The last gear of a small servo is also its shaft, its end stop and the driver of its angle sensor. z is from the gear's underside.

- Input: 12 teeth, module 0.5, 20°, shift +0.3, centre distance 11.25 mm, z = 0 to 4.9, reduction 2.75 to 1. Above it, z = 4.9 to 8.3, turns a wheel of 7.5 mm radius.
- Lower ball bearing 5 x 8 x 2.5 at z = 0.3 to 2.8, its bore on a fixed boss. Upper one 6 x 10 x 3 in the case, z = 8.9 to 11.9.
- Sensor shaft from below: 3 mm, two flats 2 mm apart on the last 3.5 mm, end at z = 6.1. No backlash.
- Arm: standard 25-tooth spline, 5.9 mm, 3.5 mm long, top at z = 16.4; 2.9 mm thread-forming screw down to z = 7.9.
- Fixed stops from radius 5.4 mm outward, z = 4.9 to 8.9. Travel is 90° to each side; the stops halt a 2 mm wide lug at 95°. At mid-travel the lug points away from the input, and the sensor's flats lie along the same line.
- Case walls 8.8 mm from the axis.
- 0.39 N m at stall, 23 N sideways at z = 17.5. Indoors. 100,000 a year.

Gear, shaft and spline are one moulding, so no joint between them can slip. At stall the teeth carry 0.39 / 0.00825 = 47 N, about 70 MPa at the root. Glass-filled PA6 bears that.

The lower bearing is pressed into the gear itself on 16 crush ribs, which saves height. A groove between this seat and the rim keeps the walls at about 1.0 to 1.4 mm. Above the 4.5 mm face the hub is only 7 mm wide, to pass the neighbouring wheel. Its shoulder leaves 0.25 mm of end float under the upper bearing, where the journal is 5.99 mm.

The sensor's flats enter a socket whose ribs are 0.03 mm tight. A funnel finds the shaft during assembly.

A lug, 2 mm wide and reaching 7.6 mm, meets the stops over 2.2 mm of its length, with about 390 / 6.5 = 60 N.

The screw hole stops 0.9 mm above the sensor socket. Round it the spline keeps 1.45 mm of wall, and stall twists it at only 13 MPa.

The part in CadQuery (millimetres):

```python
"""Output gear. Wheel of stage 4 with the stop lug, the shaft and its spline.

z = 0 is the gear's underside. DECK, UNIT_SEAT, SPLINE_TOP and the names in _Z are heights above the underside of the case, where the gear's underside lies at OUTPUT_Z, 27.8.
"""

import math
import cadquery as cq

INSIDE_R = 0.35
LEAD_IN, TAPER = 0.3, 0.1  # chamfer of holes; draft of short round walls, on the radius
PRESS = 0.1
SNUG = 0.03
SLIP = 0.1
CLOSE = 0.01
CRUSH_R = 0.3
CRUSH_H = 0.08
GEAR_RIBS = 16
STAGE_1_FACE, STAGE_2_FACE = 1, 1.8  # earlier stages; here only their faces count, for the heights
MODULE, TEETH, SHIFT, ADDENDUM, FACE, BACKLASH = 0.5, 33, -0.3, 0.9, 4.5, 0.05  # wheel of stage 4
PRESSURE_ANGLE = 20
PINION_ADDENDUM, ROOT_CLEARANCE = 0.95, 0.3  # modules
DECK, UNIT_SEAT = 23.6, 20.9  # floor under the gears; face of the sensor's body, from which its shaft is measured
END_FLOAT = 0.25
GAP = 0.4
GEAR_1_Z = DECK + GAP
GEAR_2_Z = GEAR_1_Z + STAGE_1_FACE + GAP
GEAR_3_Z = GEAR_2_Z + STAGE_2_FACE + GAP
OUTPUT_Z = GEAR_3_Z + GAP / 2
UPPER_BEARING, LOWER_BEARING = (6, 10, 3), (5, 8, 2.5)  # MR106 and MR85: bore, outside, width
RACE_T = 0.55
UPPER_BEARING_Z = 36.7
LOWER_BEARING_Z = OUTPUT_Z + LEAD_IN
OUTPUT_HUB_D = 6.8
GROOVE_IN_D = 10
GROOVE_OUT_D = 12.4
LUG_W, LUG_R, LUG_H = 2, 7.6, 3.4
SPLINE_TEETH, SPLINE_D, SPLINE_ROOT_D, SPLINE_L = 25, 5.9, 5.4, 3.5  # standard 25T servo spline
HORN_Z = 40.7
HORN_SCREW_PILOT = 2.5
HORN_PILOT_L = 9.1
SPLINE_TOP = HORN_Z + SPLINE_L
POT_SHAFT_D = 3
POT_SHAFT_L = 13
POT_FLATS = 2
POT_GRIP_PITCH = 1.4


def level(z):
    return cq.Workplane("XY", origin=(0, 0, z))


def polar(radius, degrees):
    return radius * math.cos(math.radians(degrees)), radius * math.sin(math.radians(degrees))


def turned(*points):
    """A profile of (radius, z) points, revolved about z."""
    return cq.Workplane("XZ").polyline(points).close().revolve(360, (0, 0, 0), (0, 1, 0))


def circles(part, *places):
    """The round edges about z at these (radius, z)."""
    return part.edges("%CIRCLE").filter(
        lambda e: any(math.dist((e.radius(), e.Center().z), place) < 0.01 for place in places)
    )


def wheel_outline(toward):
    """Involute teeth with fully rounded roots, and a gap toward the pinion."""
    angle, pitch = math.radians(PRESSURE_ANGLE), 360 / TEETH
    base = MODULE * TEETH / 2 * math.cos(angle)
    tip = MODULE * (TEETH / 2 + SHIFT + ADDENDUM)
    root = MODULE * (TEETH / 2 + SHIFT - PINION_ADDENDUM - ROOT_CLEARANCE)
    thickness = math.pi / 2 + 2 * SHIFT * math.tan(angle) - BACKLASH / 2 / MODULE

    def roll(radius):
        return math.acos(min(base / radius, 1))

    def half_tooth(radius):
        return math.degrees(thickness / TEETH + math.tan(angle) - angle - math.tan(roll(radius)) + roll(radius))

    form = root  # where the root's arc runs into the flank without a corner
    for _ in range(10):
        half_gap = math.radians(pitch / 2 - half_tooth(form))
        slope = roll(form) + half_gap
        form = (root + form * math.sin(half_gap) * (1 - math.sin(slope)) / math.cos(slope)) / math.cos(half_gap)
    radii = [form + (tip - form) * k / 4 for k in range(5)]
    first_tooth = toward + pitch / 2
    outline = cq.Workplane("XY").moveTo(*polar(form, first_tooth - half_tooth(form)))
    for middle in (first_tooth + k * pitch for k in range(TEETH)):
        rising = [polar(r, middle - half_tooth(r)) for r in radii]
        falling = [polar(r, middle + half_tooth(r)) for r in reversed(radii)]
        outline = (
            outline.spline(rising[1:], includeCurrent=True)
            .threePointArc(polar(tip, middle), falling[0])
            .spline(falling[1:], includeCurrent=True)
            .threePointArc(polar(root, middle + pitch / 2), polar(form, middle + pitch - half_tooth(form)))
        )
    return outline.close()


def spline_outline(play, z):
    """The 25T spline; play is on the diameter."""
    pitch = 360 / SPLINE_TEETH
    corners = [(SPLINE_ROOT_D, -0.4), (SPLINE_D, -0.1), (SPLINE_D, 0.1), (SPLINE_ROOT_D, 0.4)]
    points = [polar((d + play) / 2, (k + part) * pitch) for k in range(SPLINE_TEETH) for d, part in corners]
    return level(z).polyline(points).close()


def flats_outline(play, z):
    """The potentiometer's shaft across its two flats."""
    r, y = (POT_SHAFT_D + play) / 2, (POT_FLATS + play) / 2
    x = math.sqrt(r**2 - y**2)
    return (
        level(z)
        .moveTo(-x, -y)
        .lineTo(x, -y)
        .threePointArc((r, 0), (x, y))
        .lineTo(-x, y)
        .threePointArc((-r, 0), (-x, -y))
        .close()
    )


def ribbed(d, ribs, height):
    """A seat that clears a bearing of diameter d, but for the crush ribs that grip it."""
    crest = (d - PRESS) / 2
    rib_tool = level(0).polarArray(crest + CRUSH_R, 180 / ribs, 360, ribs).circle(CRUSH_R).extrude(height)
    return level(0).circle(crest + CRUSH_H).extrude(height).cut(rib_tool)


def funnel(d, z, upward):
    """The lead-in of a hole of diameter d that runs up or down from z."""
    wide, narrow = d / 2 + LEAD_IN, d / 2 - LEAD_IN
    return cq.Solid.makeCone(wide, narrow, 2 * LEAD_IN, cq.Vector(0, 0, z), cq.Vector(0, 0, 1 if upward else -1))


shoulder, top = UPPER_BEARING_Z - END_FLOAT - OUTPUT_Z, SPLINE_TOP - OUTPUT_Z
spline_foot, seat_r = top - SPLINE_L - END_FLOAT, LOWER_BEARING[1] / 2
seat = LOWER_BEARING_Z + LOWER_BEARING[2] - OUTPUT_Z
web = seat + LEAD_IN

gear = wheel_outline(0).extrude(FACE)
gear = gear.union(
    cq.Workplane(
        obj=cq.Solid.makeCone(OUTPUT_HUB_D / 2 + TAPER, OUTPUT_HUB_D / 2, shoulder - FACE, cq.Vector(0, 0, FACE))
    )
)
gear = circles(gear, (OUTPUT_HUB_D / 2 + TAPER, FACE)).fillet(INSIDE_R)
gear = gear.union(
    cq.Workplane("XY", origin=(-LUG_R, 0, FACE)).box(LUG_R, LUG_W, LUG_H, centered=(False, True, False))
)

# Journal, which slides in the upper bearing without shake, and the spline
journal_r = (UPPER_BEARING[0] - CLOSE) / 2
gear = gear.union(
    turned(
        (0, shoulder),
        (journal_r, shoulder),
        (journal_r, spline_foot - LEAD_IN),
        (SPLINE_D / 2 + TAPER / 10, spline_foot),
        (0, spline_foot),
    )
)
gear = gear.union(spline_outline(0, spline_foot).extrude(top - spline_foot))
gear = gear.cut(
    turned(
        (SPLINE_ROOT_D / 2 - TAPER, top),
        (SPLINE_D / 2 + TAPER, top - 1.5 * LEAD_IN),
        (SPLINE_D / 2 + TAPER, top),
    )
)

# Underside: seat of the lower bearing, and a groove that keeps the walls even
gear = gear.cut(ribbed(LOWER_BEARING[1], GEAR_RIBS, seat))
gear = gear.cut(level(0).circle(seat_r - RACE_T).extrude(web))
gear = gear.cut(cq.Workplane(obj=funnel(LOWER_BEARING[1], 0, True)))
gear = gear.cut(
    turned(
        (GROOVE_IN_D / 2, 0),
        (GROOVE_IN_D / 2 + TAPER, web),
        (GROOVE_OUT_D / 2 - TAPER, web),
        (GROOVE_OUT_D / 2, 0),
    )
)
gear = circles(gear, (GROOVE_IN_D / 2 + TAPER, web), (GROOVE_OUT_D / 2 - TAPER, web)).fillet(INSIDE_R)

# Socket for the potentiometer's shaft: two crush ribs on each flat leave it no backlash, and a funnel leads it in
socket_l = UNIT_SEAT + POT_SHAFT_L + LEAD_IN - OUTPUT_Z - web
grips = level(web).rarray(POT_GRIP_PITCH, POT_FLATS - SNUG + 2 * CRUSH_R, 2, 2).circle(CRUSH_R).extrude(socket_l)
gear = gear.cut(flats_outline(SLIP, web).extrude(socket_l).cut(grips))
socket_funnel = cq.Solid.makeLoft(
    [flats_outline(3 * LEAD_IN, web).val(), flats_outline(-LEAD_IN, web + 2 * LEAD_IN).val()], True
)
gear = gear.cut(cq.Workplane(obj=socket_funnel))
pilot = cq.Solid.makeCone(
    HORN_SCREW_PILOT / 2 - TAPER, HORN_SCREW_PILOT / 2, HORN_PILOT_L, cq.Vector(0, 0, top - HORN_PILOT_L)
)
gear = gear.cut(cq.Workplane(obj=pilot))
gear = gear.cut(cq.Workplane(obj=funnel(HORN_SCREW_PILOT, top, False)))

result = gear
```
